A setter needs a hand-hold on the side of a robot's tool mount. The mount has two aluminium blocks, one above the other, with their side faces in line. Each face has a blind hole, 6.5 mm across and 10 deep; the holes are 50.5 mm apart, centre to centre. Two fingers must fit behind the grip, and it shouldn't stand out more than 30 mm, because hoses pass beyond it. Allow for a pull of 100 N in any direction, on a mount that speeds up and stops all day in oil mist. Yearly quantity: 240, two for each machine.

A single piece of 6.35 mm round steel bar, bent into a U, does the job without screws or welds. S235 bends cold to the 10 mm centreline radius. The grip stands 23 mm out at its centre, or 26 mm over all, and leaves 20 mm of depth and 44 mm of height for two fingers.

The legs go 9.5 mm into the 10 mm holes, so they don't touch bottom, and the 0.15 mm of play leaves room for adhesive. Even if one leg took the whole pull of 100 N, its 190 mm² of glued surface would see only 0.53 MPa. A sideways pull bends each leg at 50 N × 23 mm, which is about 46 MPa, well below the steel's yield.

The part in CadQuery (millimetres):

```python
"""Tool handle."""

import cadquery as cq

BAR_Z = 1394
TOOL_BASE_T = 9.53
TOOL_NECK_H = 9
TOOL_HEAD_T = 13
TOOL_POST_L = 32
TOOL_BLOCK_H = 24
TOOL_HEAD_Z = BAR_Z - TOOL_BASE_T
TOOL_POST_Z = TOOL_HEAD_Z - TOOL_NECK_H - TOOL_HEAD_T
TOOL_BLOCK_Z = TOOL_POST_Z - TOOL_POST_L
HANDLE_D = 6.35
HANDLE_REACH = 23
HANDLE_IN = 10
HANDLE_R = 10
HANDLE_Z = (TOOL_BLOCK_Z - TOOL_BLOCK_H / 2, TOOL_POST_Z + TOOL_HEAD_T / 2)

span = HANDLE_Z[1] - HANDLE_Z[0]
path = (
    cq.Workplane("XZ")
    .moveTo(0.5 - HANDLE_IN, 0)
    .lineTo(HANDLE_REACH - HANDLE_R, 0)
    .tangentArcPoint((HANDLE_REACH, HANDLE_R), relative=False)
    .lineTo(HANDLE_REACH, span - HANDLE_R)
    .tangentArcPoint((HANDLE_REACH - HANDLE_R, span), relative=False)
    .lineTo(0.5 - HANDLE_IN, span)
)
handle = (
    cq.Workplane("YZ", origin=(0.5 - HANDLE_IN, 0, 0))
    .circle(HANDLE_D / 2)
    .sweep(path)
)

result = handle
```
